A bronze contact strip holds a fuse blade but is too soft to press hard enough, and it would slacken when warm. Give it a spring that adds about 100 N when the blade pushes the strip back 1.8 mm. The spring carries no current.

Heights z are from the panel, x from the pole's centre. The strip's back runs from x 8.7 at z 32.5 to x 5.9 at z 55, where the spring should bear; below that it curves into a foot. The spring's foot lies beneath that foot, on plastic at z 28, with 1 mm of height. A terminal clamps both feet between x −10 and 5.6. Two M6 screws pass through at x −2.4, 20.4 mm apart, with a 3.85 mm pin midway. Side walls at the foot are 30.5 mm apart. Dry indoor air; 60,000 a year.

Steel keeps its force when warm, and with no current to carry it needs no plating. The part is blanked and bent from 1 mm hard strip in a progressive die, then blackened, which avoids the embrittlement that plating can bring.

The foot is 30 mm wide, with two 6.4 mm holes and one of 4 mm. A 100° bend of 4 mm inner radius, four thicknesses, carries the leaf round the outside of the strip's own bend, with a gap that grows to about 1 mm at the side. The leaf then leans in until it touches the strip at z 55. The model shows it just touching; the free spring is bent 1° further, to 101°, which gives the preload and pushes the strip about 0.3 mm inward while no fuse is in.

Bend included, its rate is about 60 N/mm, so 1.8 mm gives 110 N. The 1° of extra lean is worth another 0.4 mm, or 25 N, so the spring presses with about 135 N once the blade is in. That is a third more than the 100 N asked: the contact gains by it, but the fuse goes in a little harder. The root sees 110 × 26.7 / 5 = 590 MPa, or about 720 MPa with the preload from 1° of extra lean, which suits hard spring strip.

The leaf narrows from 30 to 26 mm toward the top, where the bending moment is small. Its end turns back 20°, so a smooth curve slides on the bronze and not a cut edge.

The model, in build123d:

```python
"""Backing spring."""

from build123d import *

width = 66
height = 76
half_w = width / 2
screw_x = -2.4
screw_pitch = 20.4
pip_hole = 4
lug_l = 30
foot_x, strip_w, tip_r, screw_hole = -9.5, lug_l, 1.5, 6.4
spring_t, spring_tip_w, taper_from, taper_to = 1, 26, 9, 26
spring_legs, spring_bends = (15.2, 21, 2.5), ((100, 4), (-20, 4))
screw_ys = (-screw_pitch / 2, screw_pitch / 2)


def strip(t, legs, bends):
    """Side view of a bent strip whose foot lies on z = 0."""
    with BuildSketch() as side:
        with BuildLine():
            run = Line((foot_x, t / 2), (foot_x + legs[0], t / 2))
            for (angle, r), leg in zip(bends, legs[1:]):
                arc = JernArc(run @ 1, run % 1, r + t / 2, angle)
                run = Line(arc @ 1, arc @ 1 + (arc % 1) * leg)
        trace(line_width=t)
    return side.sketch


def tip_corners(leaf, t):
    return leaf.edges().filter_by(lambda edge: abs(edge.length - t) < 0.01).sort_by(Axis.Z)[-2:]


with BuildPart() as spring:
    with BuildSketch(Plane.XZ):
        add(strip(spring_t, spring_legs, spring_bends))
    extrude(amount=strip_w / 2, both=True)
    with Locations(*[(screw_x, y, spring_t) for y in screw_ys]):
        Hole(screw_hole / 2, spring_t)
    with Locations((screw_x, 0, spring_t)):
        Hole(pip_hole / 2, spring_t)
    # The leaf narrows toward the top, where the bending moment is small
    with BuildSketch(Plane.YZ):
        Polygon((strip_w / 2, taper_from), (strip_w / 2, height), (spring_tip_w / 2, height), (spring_tip_w / 2, taper_to), align=None)
        mirror(about=Plane.YZ)
    extrude(amount=half_w, both=True, mode=Mode.SUBTRACT)
    fillet(tip_corners(spring, spring_t), tip_r)

result = spring.part
```
